Water in a hand-worked cylinder is both pushed and drawn, so the piston's seal has to hold both ways. Friction matters as much as tightness: suction leaves only a few newtons to lift the load.

- Bore: 10 mm, plain PP, greased with silicone. It ends in a cone 1.6 mm deep.
- Piston's nose, from its front disc: a neck of 5.9 mm, 1.8 mm long, then a button of 7.2 mm, 3.2 mm long, with a chamfer of 0.9 mm at 45° round its front edge.
- Pressure: up to 3 bar pushing, 0.9 bar of suction drawing.
- Drag: about 1 N at most when drawing.
- Pupils fit it by hand, without tools, and it must not pull off.
- As little air as possible should stay in front of it when the piston is home.
- Quantity: 80,000 a year.

A solid plug squeezed into the bore would seal but drag too much. I use a hollow cap in soft EPDM, which suits water and silicone grease. Its skirt is 0.8 mm thick and floats 0.3 mm clear of the button, so it gives way easily.

Two ribs of 10.4 mm touch the bore, which closes them by 4%. The body between them is 9.4 mm and stays clear. The drag is estimated at 0.9 N under full suction and needs a test.

The lip is 6.2 mm inside. It snaps behind the 7.2 mm button, so drawing cannot pull the cap off. Once the bore squeezes the rear rib, the lip closes onto the neck, which then backs it under pressure.

The front is a cone 1.5 mm high, with the slope of the bore's end, so little air is trapped there.

It is moulded in a shut mould that parts at the back edge, which keeps flash off the ribs.

The part in CadQuery (millimetres):

```python
"""Seal. A hollow cap with two ribs; its crown bears on the end of the piston's button, and its lip snaps behind it."""

import cadquery as cq

BORE = 10  # finished by a polished, parallel core
END_CONE = 1.6
NECK_L = 1.8
BUTTON_D = 7.2
BUTTON_L = 3.2
BUTTON_LEAD = 0.9
SEAL_L = 5.6
SEAL_D, SEAL_RIB_D, SEAL_RIB_W, SEAL_RIBS = 9.4, 10.4, 1.1, (0.4, 3.5)  # as moulded, before the bore closes it by 4%
SEAL_AIR, SEAL_CATCH = 0.3, 0.5  # round the button and behind it
SEAL_CONE = END_CONE * SEAL_D / BORE

body, rib, pocket = SEAL_D / 2, SEAL_RIB_D / 2, NECK_L + BUTTON_L
skirt, lip = BUTTON_D / 2 + SEAL_AIR, BUTTON_D / 2 - SEAL_CATCH

profile = cq.Workplane("XZ").moveTo(lip, 0).lineTo(body, 0)
for start in SEAL_RIBS:
    profile = profile.lineTo(body, start).threePointArc(
        (rib, start + SEAL_RIB_W / 2), (body, start + SEAL_RIB_W)
    )

seal = (
    profile.lineTo(body, SEAL_L)
    .lineTo(0, SEAL_L + SEAL_CONE)
    .lineTo(0, pocket)
    .lineTo(skirt - BUTTON_LEAD, pocket)
    .lineTo(skirt, pocket - BUTTON_LEAD)
    .lineTo(skirt, NECK_L)
    .lineTo(lip, NECK_L)
    .close()
    .revolve(360, (0, 0, 0), (0, 1, 0))
)

result = seal
```
